This piece ties two slide blocks into one carriage and takes the air cylinders that move it. Zero is its middle, at the plane where cylinder brackets and rod blocks seat from behind. These use pairs of M5 screws, 21 mm apart, centred at 0 and ±39 mm. Stop links lie against a plane 10 mm forward; at the same three stations each needs an M5 screw 5 mm above centre and a pressed 6 mm pin 4 mm below. The blocks' tongues, 12 mm high with corners of 3.5 mm radius, end 57 mm from the middle; their rear faces lie 6.5 mm forward, with M5 threads at ±63 mm. From 65 mm out, the guides leave 30 mm of height and 1.5 mm behind the seating plane, and the ends must stay within 74 mm. A cylinder pushes at the middle with up to 295 N, on an axis 19.5 mm behind the seating plane. Each head has four carriages with different equipment, so forty pieces a year.

Four carriages with different equipment could mean four drawings. I put every hole in every bar instead, so one part and one program serve all forty.

The two seating planes set the thickness at 10 mm. The bar is 20 mm high, which leaves 5 mm above and below in the guides, and 139 mm long. A pocket at each end, 3.5 mm deep and 12.1 mm high, sits over the block's tongue. It keeps the carriage square, so one countersunk M5 screw is enough at each end.

The weakest section runs through the link's screw and pin at the middle. With 295 N there and the ends holding at 60 mm, the moment is 8.9 N m. Against a section modulus of about 417 mm³ that gives 21 MPa, which 6061 carries easily. The push also lies 24.5 mm behind the bar's own middle, so it twists each half with 3.6 N m. That is about 7 MPa of shear in the full section. At the ends it tilts the bar over the tongue's edge, 6 mm from the screw, and pulls on each screw with some 640 N, well below the grip of a tightened M5.

The bar is milled from flat bar, rear face first, and anodised.

The part in CadQuery (millimetres):

```python
"""Crossbar. The rear face lies on z = 0. All four have every hole, so they are alike."""

import cadquery as cq

CLEARANCE = {3: 3.4, 4: 4.5, 5: 5.5, 6: 6.6, 8: 9}
COUNTERSINK = 2.24  # ISO 10642 head, in thread diameters
LEAD_IN = 0.5
DOWEL_TIGHT = 0.02  # a dowel is pressed into one piece, whose hole is this much smaller, and slides in the other
SIDES = (-1, 1)
BLOCK_DEPTH = 32.5
TONGUE_W = 12
TONGUE_END = 57
TONGUE_R = 3.5
TONGUE_PLAY = 0.1
BAR_L, BAR_W, BAR_T, BAR_DEPTH, BAR_SCREW_X, BAR_M = 139, 20, 10, 39, 63, 5
SLIM_X, MOUNT_PITCH = 39, 21
STATIONS = (-SLIM_X, 0, SLIM_X)  # where a crossbar can take a bracket, a rod block or a stop link
LINK_M = 5
LINK_SCREW_Y = 5
LINK_PIN_D = 6
LINK_PIN_Y = -4
MOUNT_HOLES = [(side * MOUNT_PITCH / 2, 0) for side in SIDES]
BAR_MOUNTS = [(station + x, y) for station in STATIONS for x, y in MOUNT_HOLES]
BAR_LINK_SCREWS, BAR_LINK_PINS = [(station, LINK_SCREW_Y) for station in STATIONS], [(station, LINK_PIN_Y) for station in STATIONS]
BAR_ENDS = [(side * BAR_SCREW_X, 0) for side in SIDES]
PIN_HOLE_D = LINK_PIN_D - DOWEL_TIGHT

tongues = (
    cq.Workplane("XY", origin=(0, 0, -BAR_T))
    .pushPoints([(side * (TONGUE_END - TONGUE_PLAY / 2 + BAR_W), 0) for side in SIDES])
    .rect(2 * BAR_W, TONGUE_W + TONGUE_PLAY)
    .extrude(BLOCK_DEPTH - BAR_DEPTH + BAR_T)
    .edges("|Z")
    .fillet(TONGUE_R)
)

bar = (
    cq.Workplane("XY")
    .rect(BAR_L, BAR_W)
    .extrude(-BAR_T)
    .cut(tongues)
    .pushPoints(BAR_ENDS)
    .cskHole(CLEARANCE[BAR_M], COUNTERSINK * BAR_M, 90)
    .pushPoints(BAR_MOUNTS)
    .hole(BAR_M)
    .pushPoints(BAR_LINK_SCREWS)
    .hole(LINK_M)
    # reamed holes with their lead-ins
    .pushPoints(BAR_LINK_PINS)
    .cskHole(PIN_HOLE_D, PIN_HOLE_D + 2 * LEAD_IN, 90)
)

result = bar
```
